A 200 W servo motor lies across the lower arm of a robot and drives the elbow through a toothed belt. This piece joins the motor to the arm casting and lets a fitter set the belt's tension.

All positions are from the motor's axis.

- Motor: 60 mm square flange, 50 mm pilot standing 2.5 mm high, four through holes for M4 on a 70 mm circle, on the diagonals. Its screws come from the motor's side.
- Casting: four M4 tapped holes on flat seats, 38 and 53 mm towards the driven pulley, 22 mm to either side of the belt's centre line.
- The motor must move at least 1 mm either way along the belt.
- The belt loads the shaft with up to about 180 N.
- The room is dry and closed.
- 400 are needed a year.

Everything this piece needs lies in one plane, so it is a flat plate, laser cut from S235 and zinc plated.

It is 91 x 60 mm: as wide as the motor, and longer only towards the driven pulley, where the casting's four holes are. Those holes meet slots 4.5 mm wide with 3 mm between end centres. The motor can slide 1.5 mm either way, and all four screws then clamp it.

The motor's screws come from behind its flange, so the plate itself is tapped M4. At 4 mm thick it gives the thread one diameter of engagement, and the 2.5 mm pilot stays inside it. The pilot hole is 50.2 mm, enough to centre the motor and still drop on after plating. Exact centring does not matter, because the belt is tensioned after the motor is fitted.

The model, in OpenSCAD:

```openscad
// J3 motor plate.

$fn = 96;

eps = 0.01;

clear_m4 = 4.5;  // ISO 273 medium
thickness = 4;
slots = [[-38, -22], [-38, 22], [-53, -22], [-53, 22]];  // along and across the belt
slot_travel = 3;

// Motor
motor_square = 60;
motor_pilot = 50;
motor_pcd = 70;
motor_screw = 4;

reach = [-61, 30];
width = 60;
corner_r = motor_square / 8;

module outline() {
    translate([reach[0], -width / 2])
        offset(r = corner_r)
            offset(delta = -corner_r)
                square([reach[1] - reach[0], width]);
}

module slot(travel, d) {
    hull()
        for (x = [-travel / 2, travel / 2])
            translate([x, 0])
                circle(d = d);
}

module plate() {
    linear_extrude(height = thickness)
        difference() {
            outline();
            circle(r = motor_pilot / 2 + 0.1);
            for (a = [45 : 90 : 315])
                rotate(a)
                    translate([motor_pcd / 2, 0])
                        circle(d = motor_screw);
            for (p = slots)
                translate(p)
                    slot(slot_travel, clear_m4);
        }
}

plate();
```
